The shaft takes a gear's torque up to a belt pulley that moves a gripper's fingers. Heights are in millimetres from the underside of its lower bearing.

- Bearings, 6 bore and 6 wide, at 0 to 6 and 43.8 to 49.8; inner rings 9 across. The shaft keeps the upper bearing in place, and the lower one keeps the shaft.
- Gear: 8 bore, 8 to 22, cross pin of 2 at 18. It slides on from above.
- Pulley: 6 bore, 31 to 43.8, M3 set screw at 33.8. It goes on from above, after the gear.
- A fixed lip with a 14.5 hole surrounds the shaft at 6 to 7.
- A fixed floor with a 9 hole surrounds the shaft at 23.6 to 30.6, between gear and pulley.
- Torque 0.8 N m; belt pull 91 N at 39.8; up to 200 rpm, reversing.
- Dry indoor air, no maintenance.
- Annual quantity: three.

Everything on this shaft should find its height without measuring, so I give it steps: 6, 8.5, 11, 8 and 6 mm. The 8.5 mm collar rests on the lower bearing's inner ring and clears the outer one. The gear drops onto the 11 mm shoulder, the pulley onto the step from 8 to 6 mm, and the upper bearing rests on the pulley.

Belt pull bends the shaft most at the pulley: 91 × 36.8 × 7 / 43.8 = 535 N mm, or 25 MPa in the 6 mm section. Twist adds 19 MPa of shear, and the flat raises both a little. Stainless 303 turns well, doesn't rust and has ample strength.

It is turned in two set-ups, and the seats are then ground in line so that the gear runs true. The flat for the set screw is 0.5 mm deep and 4.8 mm long, so a burr there can't jam the pulley. Both ends stop 0.2 mm inside their bearings.

The model, in CadQuery:

```python
"""Drive shaft, upright on Z; the underside of its lower bearing is at z = 67."""

import cadquery as cq

PIN_D = 2
DECK_Z = 67
FRAME_Z = 74
GEAR_Z = 75
WHEEL_PIN_Z = 85
SHAFT_D, COLLAR_D = 6, 8.5  # ground to js5: tight in the bearings, a push fit in pulley and gear
WHEEL_SEAT_D, WHEEL_SHOULDER_D = 8, 11
BEARING_W = 6
BEARING_Z = 110.8  # underside of the upper bearing
END_GAP = 0.2  # the shaft ends inside its bearings
CHAMFER = 0.4
PULLEY_Z = 98
SET_SCREW_Z, FLAT_DEPTH, FLAT_L = 100.8, 0.5, 4.8
SHAFT_TOP = BEARING_Z + BEARING_W - END_GAP

r, c, low = SHAFT_D / 2, CHAMFER, DECK_Z + END_GAP
outline = [
    (0, low),
    (r - c, low),
    (r, low + c),
    (r, DECK_Z + BEARING_W),
    (COLLAR_D / 2, DECK_Z + BEARING_W),
    (COLLAR_D / 2, FRAME_Z),
    (WHEEL_SHOULDER_D / 2, FRAME_Z),
    (WHEEL_SHOULDER_D / 2, GEAR_Z),
    (WHEEL_SEAT_D / 2, GEAR_Z),
    (WHEEL_SEAT_D / 2, PULLEY_Z),
    (r, PULLEY_Z),
    (r, SHAFT_TOP - c),
    (r - c, SHAFT_TOP),
    (0, SHAFT_TOP),
]
shaft = cq.Workplane("XZ").polyline(outline).close().revolve(360, (0, 0, 0), (0, 1, 0))

# flat for the set screw
flat = cq.Workplane("XY", origin=(r - FLAT_DEPTH, 0, SET_SCREW_Z)).box(
    FLAT_DEPTH, SHAFT_D, FLAT_L, centered=(False, True, True)
)
pin_hole = (
    cq.Workplane("YZ", origin=(0, 0, WHEEL_PIN_Z))
    .circle(PIN_D / 2)
    .extrude(WHEEL_SEAT_D / 2, both=True)
)

result = shaft.cut(flat).cut(pin_hole)
```
